- The arm between hinge and handle head of a pallet truck's tiller; 200 a year.
- Lengths run up the arm from the hinge axis, depths from its middle, forward negative.
- Bought head: a socket 60.4 x 50 mm with 6 mm corners, from 224 to 267 mm, held by two M5 screws from behind at 238 and 255 mm, which thread into a small plate welded inside this part. The head weighs 1.5 kg, centred about 370 mm up.
- Hinge cheeks are welded to its left and right faces, 60 mm apart, up to 96 mm.
- The fixed ears below are round, 39 mm radius about the hinge.
- It swings 75 degrees forward from upright. A gas spring inside must push it back: 18 mm body, 165 mm long extended, 40 mm stroke, 600 N. Its lower eye sits on the fixed ears, at -18 mm depth and 13 mm below the hinge with the arm upright. The upper eye takes an 8 mm cross pin in this part.
- A 5 mm lead runs up inside.
- Load: 300 N in any direction, 500 mm from the hinge.

The head's socket wants a 60 x 50 mm section, and spring and lead want it hollow. S355 box tube with a 3 mm wall is both, so the arm is sawn, drilled and ground at its top. It runs from 40 to 267 mm, which clears the round ears by 1 mm and fills the socket. Plain tube would have no play in the socket's 50 mm depth, and mill tube can be 0.5 mm oversize before paint, so the head might not go on. The top 45 mm is therefore ground to 59.9 x 49.5 mm, at most 0.1 mm more, and its corners to a radius of at least 6 mm, since mill tube can have them as tight as 4.8 mm. With up to 0.1 mm of paint on each face that makes at most 60.2 x 49.8 mm, which leaves 0.2 mm of play both ways. The ground length is 2 mm more than the socket's, so its step stays out of the socket's mouth.

Strength is ample: above the cheeks, 300 N x 404 mm = 121 N m on 9.1 cm³ is 13 MPa, or 17 MPa if the load comes slantwise.

The spring decides the cross hole. At 147 mm up and 6 mm behind the middle, the spring measures 162 mm upright and 135 mm with the arm down. That uses 27 of its 40 mm and stays off both ends. Its line passes the hinge at 16 mm upright and 19 mm down, so it pushes the arm back with 9.5 N m upright and 11.6 N m down, and with up to 13.3 N m in between. With the arm down, the weight of head and arm takes 15 N x 370 mm + 11 N x 152 mm = 7.2 N m of that, which leaves about 4 N m to return it. The head's two screws need 5.5 mm holes in the rear wall only.

The part in build123d (millimetres):

```python
"""Tiller arm."""

from build123d import *

CLEAR = {3: 3.4, 4: 4.5, 5: 5.5, 6: 6.6, 8: 9, 10: 11, 12: 13}
TUBE_W, TUBE_H, TUBE_WALL, TUBE_R, TUBE_FROM, TUBE_TO = 60, 50, 3, 6, 40, 267
SEAT_W, SEAT_H, SEAT_FROM = 59.9, 49.5, 222  # ground before paint, +0.1 at most, so that the head goes on
STRUT_TOP = (6, 147)
STRUT_PIN = 8
HEAD_SCREW_Z = (238, 255)
X = Vector(1, 0, 0)
Y = Vector(0, 1, 0)
CUT = Mode.SUBTRACT
ON_FLOOR = (Align.CENTER, Align.CENTER, Align.MIN)


def aim(point, way, x_dir=None):
    """A place whose z points along way."""
    return Location(Plane(point, x_dir=x_dir, z_dir=way))


def sideways(x, y, z):
    """A place that looks across the arm: its x is the arm's depth, its y runs up the arm."""
    return aim((x, y, z), X, Y)


def rod(d, z0, z1, mode=Mode.ADD, at=((0, 0),)):
    with Locations(*((x, y, z0) for x, y in at)):
        Cylinder(d / 2, z1 - z0, align=ON_FLOOR, mode=mode)


with BuildPart() as arm:
    with BuildSketch(Plane.XY.offset(TUBE_FROM)):
        RectangleRounded(TUBE_W, TUBE_H, TUBE_R)
        RectangleRounded(TUBE_W - 2 * TUBE_WALL, TUBE_H - 2 * TUBE_WALL, TUBE_R - TUBE_WALL, mode=CUT)
    extrude(amount=TUBE_TO - TUBE_FROM)
    with BuildSketch(Plane.XY.offset(SEAT_FROM)):  # what is ground off for the head's socket
        Rectangle(TUBE_W + 10, TUBE_H + 10)
        RectangleRounded(SEAT_W, SEAT_H, TUBE_R, mode=CUT)
    extrude(amount=TUBE_TO - SEAT_FROM, mode=CUT)
    with Locations(sideways(0, *STRUT_TOP)):
        Hole(STRUT_PIN / 2)
    with Locations(*(aim((0, 0, z), Y) for z in HEAD_SCREW_Z)):
        rod(CLEAR[5], 0, TUBE_H, CUT)

result = arm.part
```
